In a submersible's cabin a middle panel and a side panel, both 4 mm aluminium, meet at an upright seam, and a stiffener behind them must join the two. It is welded to the side panel, comes in with it through the hatch, and is then screwed to the middle panel from the front. That panel has five 6.6 mm holes 10 mm inside its edge, at 0, 140, 700, 850 and 1,000 mm above the lowest; the side panel starts 1 mm beyond that edge. Two ribs, 40 mm square, are welded to the stiffener's outboard side at 240 and 350 mm. They carry a console on which a person may lean, which gives up to 200 N·m. The floor is 82 mm below the lowest hole, the panels end 50 mm above the highest, and cables run 63 mm behind. The cabin is dry; two are needed a year.

Nobody can reach behind the panels once they are in, so the threads must be in the stiffener. I use 40 × 40 × 4 mm square tube in 6061-T6, which welds to the panel and matches the ribs' width.

Centred on the screw line, the tube stands behind the last 30 mm of the middle panel and the first 9 mm of the side panel. Its 6 mm corner radius leaves 3 mm of those 9 in contact, and the weld fills the groove beside them. It stands 40 mm deep, clear of the cables.

The tube is sawn to 1,075 mm. It starts 40 mm below the lowest hole and ends 35 mm above the highest, so it touches neither the floor nor the panels' top edge. Five M6 threads are tapped in the front wall only; the hollow takes the screws' ends.

If one section took the full 200 N·m, the stress would be 200,000 / 5,800 = 34 MPa, with the rounded corners allowed for. That is low even for 6061 softened by welding.

The part in build123d (millimetres):

```python
"""Panel post. Z runs up from its lower end, 40 mm below the lowest screw, and the panels lie against its -Y face.

POST_ZS and the heights in WING_SCREWS are on the craft's own scale, which has the lowest screw at 800.
"""

from math import acos, sin, tan
from build123d import *

SIDES = (1, -1)


def corners(points):
    """For each corner (x, y) or (x, y, radius) of a closed outline: the point, or its arc's start, middle and end."""
    out = []
    for before, corner, after in zip(points[-1:] + points[:-1], points, points[1:] + points[:1]):
        at = Vector(corner[:2])
        if len(corner) == 2 or not corner[2]:
            out.append((at,))
            continue
        a, b = (Vector(before[:2]) - at).normalized(), (Vector(after[:2]) - at).normalized()
        half = acos(a.dot(b)) / 2
        leg, crown = corner[2] / tan(half), corner[2] / sin(half) - corner[2]
        out.append((at + a * leg, at + (a + b).normalized() * crown, at + b * leg))
    return out


def outline(points):
    """A face from corners (x, y) or (x, y, radius)."""
    spots, edges = corners(list(points)), []
    for here, after in zip(spots, spots[1:] + spots[:1]):
        if len(here) == 3:
            edges.append(Edge.make_three_point_arc(*here))
        if (after[0] - here[-1]).length > 1e-6:
            edges.append(Edge.make_line(here[-1], after[0]))
    face = Face(Wire(edges))
    return face if face.normal_at().Z > 0 else -face


def pad(plane, sketch, height, mode=Mode.ADD):
    """Feature: extrudes a face, or an outline's corners, from a plane."""
    extrude(plane * (outline(sketch) if isinstance(sketch, list) else sketch), height, dir=plane.z_dir, mode=mode)


def oblong(w, h, r=0, x=0, y=0):
    return outline([(x + i * w / 2, y + j * h / 2, r) for i, j in ((1, 1), (-1, 1), (-1, -1), (1, -1))])


def holes(plane, points, d, depth, lead=0):
    """Feature: holes into the face that the plane lies on, begun lead above it."""
    add([Solid.make_cylinder(d / 2, depth + lead, Plane(plane.from_local_coords((*p, lead)), z_dir=-plane.z_dir)) for p in points], mode=Mode.SUBTRACT)


def box_tube(plane, w, h, wall, length, r=8):
    """Feature: a length of hollow section from the plane along its normal."""
    pad(plane, oblong(w, h, r) - oblong(w - 2 * wall, h - 2 * wall, max(r - wall, 0)), length)


RIB = 40
POST_X = 150
POST_ZS = (760, 1835)
WING_SCREWS = [(side * POST_X, z) for side in SIDES for z in (800, 940, 1500, 1650, 1800)]

with BuildPart() as post:
    box_tube(Plane.XY, RIB, RIB, 4, POST_ZS[1] - POST_ZS[0], 6)
    holes(Plane.XZ.offset(RIB / 2), [(0, z - POST_ZS[0]) for x, z in WING_SCREWS if x > 0], 6, 4)

result = post.part
```
